This is the middle shaft of a two-stage gearbox in an electric yard vehicle, 50 a year, running in oil at about 750 rpm. Measured along its axis from the case's middle, two roller bearings of 20 mm bore and 14 mm width start at 43 mm on either side, and the driven wheel, bored 25.00 mm with a keyway for an 8 mm key, sits from +12 to +32. The shaft must drive a 73-tooth wheel of normal module 2.5 and 15 degrees right-hand helix, 26 mm wide from -36 to -10, whose axis is 117.8 mm away; it carries 64 N m steadily and 200 N m at peak.

Centre distance and module leave 18 teeth for the pinion. A separate pinion on a 25 mm seat would keep only about 4 mm between keyway and tooth root, so I cut the teeth on the shaft. They are 30 mm wide, 2 mm over the wheel at each end.

At peak the teeth push with 200 / 0.0233 = 8.6 kN. That calls for 16MnCr5, turned, hobbed, case hardened, and ground on the seats.

The driven wheel goes against a 34 mm shoulder on a 25.05 mm seat. The 0.05 mm of interference grips with over 300 N m at a friction of 0.1, so the key is only a safeguard.

The journals are 20.01 mm, for a light press. The steps beside them, 27 and 25 mm, stop the inner rings.

Both journals and the wheel's seat meet their shoulders in a radius of 0.4 mm, since a square corner is one that a grinding wheel can't cut and where a crack could start. The radius clears the rings' corners and the 0.5 mm chamfer in the wheel's bore.

The model, in FreeCAD:

```python
"""Countershaft."""

import math
import FreeCAD as App
import Part
from FreeCAD import Vector

Z = Vector(0, 0, 1)
SIDES = (1, -1)  # the keyway's two ends
BACKLASH = 0.1
HELIX = 15
STAGE_2 = (2.5, 18, 73)
FIRST_WHEEL_FACE = (12, 32)
COUNTER_FACE = (-38, -8)
CASE_ROOM = 43
pitch_d = lambda module, teeth, helix=HELIX: module * teeth / math.cos(math.radians(helix))
tip_d = lambda module, teeth: pitch_d(module, teeth) + 2 * module
polar = lambda radius, angle: Vector(radius * math.cos(math.radians(angle)), radius * math.sin(math.radians(angle)), 0)
COUNTERSHAFT = [
    (20.01, -57, -CASE_ROOM),
    (27, -CASE_ROOM, COUNTER_FACE[0]),
    (tip_d(*STAGE_2[:2]), *COUNTER_FACE),
    (34, COUNTER_FACE[1], FIRST_WHEEL_FACE[0]),
    (25.05, FIRST_WHEEL_FACE[0], CASE_ROOM),
    (20.01, CASE_ROOM, 57),
]
GROUND, CORNER_R = [step[1:] for step in (COUNTERSHAFT[0], *COUNTERSHAFT[4:])], 0.4  # both journals and the wheel's seat; the radius at their shoulders
COUNTER_KEY = (8, 7, 20, 25, 24)


def line(start, end):
    return Part.LineSegment(start, end).toShape()


def arc(start, middle, end):
    return Part.Arc(start, middle, end).toShape()


def spun(profile):
    """Revolves (r, z) or (r, z, corner radius) points about z; rounded corners are square ones."""
    points = [Vector(p[0], 0, p[1]) for p in profile]
    edges, start = [], points[-1]
    for k, corner in enumerate(points):
        radius = profile[k][2] if len(profile[k]) > 2 else 0
        if radius:
            before, after = points[k - 1], points[(k + 1) % len(points)]
            first = corner + (before - corner).normalize() * radius
            last = corner + (after - corner).normalize() * radius
            centre = first + last - corner
            middle = centre + (corner - centre).normalize() * radius
            edges += [line(start, first), arc(first, middle, last)]
            start = last
        else:
            edges.append(line(start, corner))
            start = corner
    return Part.Face(Part.Wire(edges)).revolve(Vector(0, 0, 0), Z, 360)


def contour(steps, lead=0.5, square=(), ground=()):
    """The (r, z) line of (diameter, from, to) steps, with a lead-in chamfer on each free edge, and a radius where a ground step meets its shoulder."""
    points = []
    for k, (d, a, b) in enumerate(steps):
        before, after = (
            (a, b) not in square
            and (not 0 <= n < len(steps) or steps[n][1:] not in square and d - steps[n][0] > 3 * lead)
            for n in (k - 1, k + 1)
        )
        corner = CORNER_R if (a, b) in ground else 0
        points += [(d / 2 - lead, a), (d / 2, a + lead)] if before else [(d / 2, a, corner)]
        points += [(d / 2, b - lead), (d / 2 - lead, b)] if after else [(d / 2, b, corner)]
    return points


def teeth(module, count, face, helix):
    """A wheel of helical involute teeth between two heights; half way up, one points along x."""
    slant = math.cos(math.radians(helix))
    r, pressure = module * count / slant / 2, math.atan(math.tan(math.radians(20)) / slant)
    base = r * math.cos(pressure)
    root, tip = r - 1.25 * module, r + module
    involute = lambda a: math.tan(a) - a
    half = lambda at: math.degrees((math.pi / 2 - BACKLASH * count / 2 / r) / count + involute(pressure) - involute(math.acos(min(base / at, 1))))
    radii = [max(base, root) + (tip - max(base, root)) * k / 4 for k in range(5)]
    edges = []
    for middle in (360 * k / count for k in range(count)):
        up, down = ([polar(at, middle + s * half(at)) for at in radii] for s in (-1, 1))
        feet = [polar(root, middle + s * half(radii[0])) for s in (-1, 1)]
        rising, falling = Part.BSplineCurve(), Part.BSplineCurve()
        rising.interpolate(up)
        falling.interpolate(down[::-1])
        if base > root:
            edges.append(line(feet[0], up[0]))
        edges += [rising.toShape(), arc(up[-1], polar(tip, middle), down[-1]), falling.toShape()]
        if base > root:
            edges.append(line(down[0], feet[1]))
        edges.append(line(feet[1], polar(root, middle + 360 / count - half(radii[0]))))
    width = face[1] - face[0]
    twist = math.degrees(width * math.tan(math.radians(helix)) / r)
    section = Part.Wire(edges)
    section.rotate(Vector(0, 0, 0), Z, -twist / 2)
    sweep = Part.BRepOffsetAPI.MakePipeShell(Part.Wire([line(Vector(0, 0, 0), Z * width)]))
    sweep.setAuxiliarySpine(Part.makeHelix(360 / abs(twist) * width, width, 1, 0, twist < 0), True, 0)
    sweep.add(section)
    sweep.build()
    sweep.makeSolid()
    return sweep.shape().translated(Vector(0, 0, face[0]))


def toothed(steps, module, count, face, helix, ground=()):
    """A turned piece, one of whose steps is a gear."""
    turned = [(module * (count - 4), a, b) if (a, b) == face else (d, a, b) for d, a, b in steps]
    shaft = spun([(0, steps[0][1]), *contour(turned, square=[face], ground=ground), (0, steps[-1][2])])
    return teeth(module, count, face, helix).fuse(shaft).removeSplitter()


def key_seat(key):
    """A key in its shaft, on the +y side; subtracted, the keyway."""
    w, h, length, d, middle = key
    depth = h / 2 + 0.5
    floor, reach = d / 2 - depth, (length - w) / 2
    edges = []
    for s in SIDES:
        start = Vector(s * w / 2, floor, middle + s * reach)
        end = Vector(-s * w / 2, floor, middle + s * reach)
        edges.append(arc(start, Vector(0, floor, middle + s * length / 2), end))
        edges.append(line(end, Vector(-s * w / 2, floor, middle - s * reach)))
    return Part.Face(Part.Wire(edges)).extrude(Vector(0, h, 0))


part = toothed(COUNTERSHAFT, *STAGE_2[:2], COUNTER_FACE, -HELIX, GROUND)
result = part.cut(key_seat(COUNTER_KEY))
Part.show(result)
```
